We need the window over a toy robot's face. Behind it 26 blue LEDs draw eyes and a mouth; unlit, the face should look dark.

Datum: the inside face of the head's front rim, on the centreline, at the opening's widest level. The rim is 2.8 mm deep. Its opening is 47.0 mm wide, and reaches 15.6 mm above the datum and 24.2 below. It is a superellipse of exponent 4.1 above and 3.2 below, with its corners drawn up to 0.4 mm inside that curve. Just behind the rim, at the datum's level, the head's wall stands about 1.4 mm outside the opening at each side.

A flat black plate, 0.2 mm smaller all round than the nominal 46.8 mm window, is screwed in behind, its front face 1.2 mm behind the datum. Two 4.2 mm stubs on it, 13 mm to each side and 8.5 below, end 1 mm ahead of the datum. A frosted smoked film, 0.2 mm thick, lies on the plate round them and reaches 18.5 mm to each side.

The window goes in from inside the head, before the plate. A child's thumb must push it neither in nor out. 100,000 a year.

Light has to pass and thumbs will press, so this is smoked polycarbonate, injection moulded. The colour hides the black plate and its film until an LED shines through.

The window is a shallow dome with a skirt. The skirt follows the opening with about 0.15 mm of gap a side and runs back to the plate, so a push on the dome goes straight into the plate. Against a pull, three tabs reach 1.1 to 1.2 mm behind the rim, one at the top and one at each side. They are 1.2 mm thick and fill the space between rim and plate, so the window needs no glue or screw.

The wall is 1.5 mm at the dome's crown, which stands 7.6 mm ahead of the datum. The curve clears the plate's stubs by over 2.5 mm. The skirt has about 1.2° of draft for the mould.

The model, in CadQuery:

```python
"""Visor. A smoked dome with three tabs behind the face's rim.
The face looks toward -y and z is up; the brief's datum lies at (0, -17.7, 246.5)."""

import math
import cadquery as cq

HEAD_MID = 246.5
FACE_RIM = 17.7
VISOR_HALF, VISOR_LOW, VISOR_HIGH, VISOR_FULL, VISOR_FRONT, VISOR_BACK = 23.4, 222.4, 262, (3.2, 4.1), 25.3, 16.5


def curve(poles, steps=4):
    """A smooth edge that leaves the first pole, flows past the others and ends at the last."""
    spans, points = len(poles) - 2, []
    for k in range(spans):
        a = poles[0] if k == 0 else (poles[k] + poles[k + 1]) * 0.5
        b = poles[k + 1]
        c = poles[-1] if k == spans - 1 else (poles[k + 1] + poles[k + 2]) * 0.5
        for i in range(steps):
            t = i / steps
            points.append(a * (1 - t) ** 2 + b * (2 * t * (1 - t)) + c * t ** 2)
    points.append(poles[-1])
    tangents = [(poles[1] - poles[0]) * (2 * spans), (poles[-1] - poles[-2]) * (2 * spans)]
    parameters = [i / (len(points) - 1) for i in range(len(points))]
    return cq.Edge.makeSpline(points, tangents=tangents, parameters=parameters, scale=False)


def spread(rows, count):
    """Rows at even steps, on curves that pass through the given ones and never overshoot them."""
    steps = [math.hypot(b[0] - a[0], max(abs(v - u) for u, v in zip(a[1:], b[1:]))) for a, b in zip(rows, rows[1:])]
    rates = [[(v - u) / h for u, v in zip(a, b)] for a, b, h in zip(rows, rows[1:], steps)]
    slopes = [rates[0], *([2 * p * q / (p + q) if p * q > 0 else 0 for p, q in zip(a, b)] for a, b in zip(rates, rates[1:])), rates[-1]]
    out = []
    for i in range(count):
        s, k = i * sum(steps) / (count - 1), 0
        while k < len(steps) - 1 and s > steps[k]:
            s, k = s - steps[k], k + 1
        t, h = s / steps[k], steps[k]
        out.append([(1 + 2 * t) * (1 - t) ** 2 * a + t * (1 - t) ** 2 * h * p + t * t * (3 - 2 * t) * b + t * t * (t - 1) * h * q for a, b, p, q in zip(rows[k], rows[k + 1], slopes[k], slopes[k + 1])])
    return out


def quadrant(degrees, full):
    """A point of a unit outline that is a circle at fullness 2 and nearly square at 6."""
    c, s = math.cos(math.radians(degrees)), math.sin(math.radians(degrees))
    radius = (abs(c) ** full + abs(s) ** full) ** (-1 / full)
    return radius * c, radius * s


def oval(depth, half, low, high):
    """A full oval, widest at HEAD_MID, with a crease at either side."""
    ring = []
    for degrees in range(0, 360, 12):
        c, s = quadrant(degrees, VISOR_FULL[degrees < 180])
        rise = s * (high - HEAD_MID if degrees < 180 else HEAD_MID - low)
        ring.append(cq.Vector(c * half, -depth, HEAD_MID + rise))
    return cq.Wire.assembleEdges([curve(ring[:16]), curve(ring[15:] + ring[:1])])


def visor_outline(grow, depth):
    return oval(depth, VISOR_HALF + grow, VISOR_LOW - grow, VISOR_HIGH + grow)


face, wall = 20.5, 1.5


def dome(by, back):
    """The visor's full dome, moved inward and begun at back."""
    rim, bulge = face + 0.2 - by * 0.8, VISOR_FRONT - face - 0.2 - by * 0.2
    rows = [
        (
            rim + bulge * (1 - f * f),
            (VISOR_HALF - by) * f,
            HEAD_MID + (VISOR_LOW + by - HEAD_MID) * f,
            HEAD_MID + (VISOR_HIGH - by - HEAD_MID) * f,
        )
        for f in (1.15, 1, 0.8, 0.6, 0.4, 0.2, 0.06)
    ]
    bubble = cq.Solid.makeLoft([oval(*row) for row in spread(rows, 9)])
    skirt = cq.Solid.makeLoft([visor_outline(-by, back), visor_outline(-by - 0.2, VISOR_FRONT + 1)], True)
    block = (
        cq.Workplane("XZ")
        .workplane(offset=10)
        .center(0, 245)
        .rect(80, 70)
        .extrude(rim - 0.3 * bulge - 10)
    )
    return cq.Workplane(obj=skirt).intersect(block.union(cq.Workplane(obj=bubble)))


visor = dome(0, VISOR_BACK).cut(dome(wall, VISOR_BACK - 1))

top_tab = (
    cq.Workplane("XZ")
    .workplane(offset=VISOR_BACK)
    .center(0, VISOR_HIGH + 0.15)
    .rect(14, 2.3)
    .extrude(FACE_RIM - VISOR_BACK)
)
side_tabs = (
    cq.Workplane("XZ")
    .workplane(offset=VISOR_BACK)
    .pushPoints([(VISOR_HALF + 0.1, 244.5), (-VISOR_HALF - 0.1, 244.5)])
    .rect(2.2, 11)
    .extrude(FACE_RIM - VISOR_BACK)
)

result = visor.union(top_tab).union(side_tabs)
```
